Seals a plastic cover to the upright steel plate behind it, on the motor case of a cement mixer that stands in the rain.

- Plate and cover share one outline: 280 mm wide, 410 mm high, corners of 22 mm radius.
- The cover's rim is 3 mm wide, along that outline, and stops 2.6 mm short of the plate.
- Seven screw bosses, 8.4 mm across, stand on the plate just inside the rim, centred 10 mm in from the edge. They set that distance.
- Some water gets in through the case's vents, and must be able to run out.
- The cover comes off for belt changes and goes back on the same seal.
- Splashes and rain, no pressure.
- 20,000 a year.

The bosses stop the cover, so the seal only has to fill a 2.6 mm gap and needs little force. Closed-cell foam, 4 mm thick, is squeezed by about a third there; it doesn't soak up water, and a plastic rim can press it without bowing between its screws.

The strip follows the outline and is 5 mm wide. That is 2 mm more than the rim, so the rim still lands on it if the cover sits slightly off, and it stays 0.8 mm clear of the bosses.

At the middle of the bottom edge, the lowest point, the strip is left open for 30 mm. Water from the vents runs out there, and rain doesn't run up into it. The whole strip is cut in one piece with a steel rule, which keeps the corners free of joints.

Loose, this limp strip would sag or drop off the upright plate before the cover is on, and again at each belt change. So the foam has a self-adhesive back over its full 5 mm width, with an acrylic adhesive that bears rain, and sticks to the plate, flush with its edge. The face toward the cover stays bare, so that the cover lifts off it.

The part in FreeCAD (millimetres):

```python
"""Case gasket."""

import FreeCAD as App
import Part
from FreeCAD import Vector

LIP_W = 280
LIP_Y = (-305, 105)
LIP_R = 22
FOAM_T = 4
FOAM_W = 5
FOAM_DRAIN = 30


def lip_block(inset):
    block = Part.makeBox(
        LIP_W - 2 * inset,
        LIP_Y[1] - LIP_Y[0] - 2 * inset,
        FOAM_T,
        Vector(-LIP_W / 2 + inset, LIP_Y[0] + inset, 0),
    )
    upright = [e for e in block.Edges if e.BoundBox.ZLength > FOAM_T / 2]
    return block.makeFillet(LIP_R - inset, upright)


drain = Part.makeBox(
    FOAM_DRAIN,
    4 * FOAM_W,
    FOAM_T,
    Vector(-FOAM_DRAIN / 2, LIP_Y[0] - 2 * FOAM_W, 0),
)

# The face on z = 0 is self-adhesive and sticks to the plate; the other stays bare
gasket = lip_block(0).cut(lip_block(FOAM_W)).cut(drain)

result = gasket
Part.show(result)
```
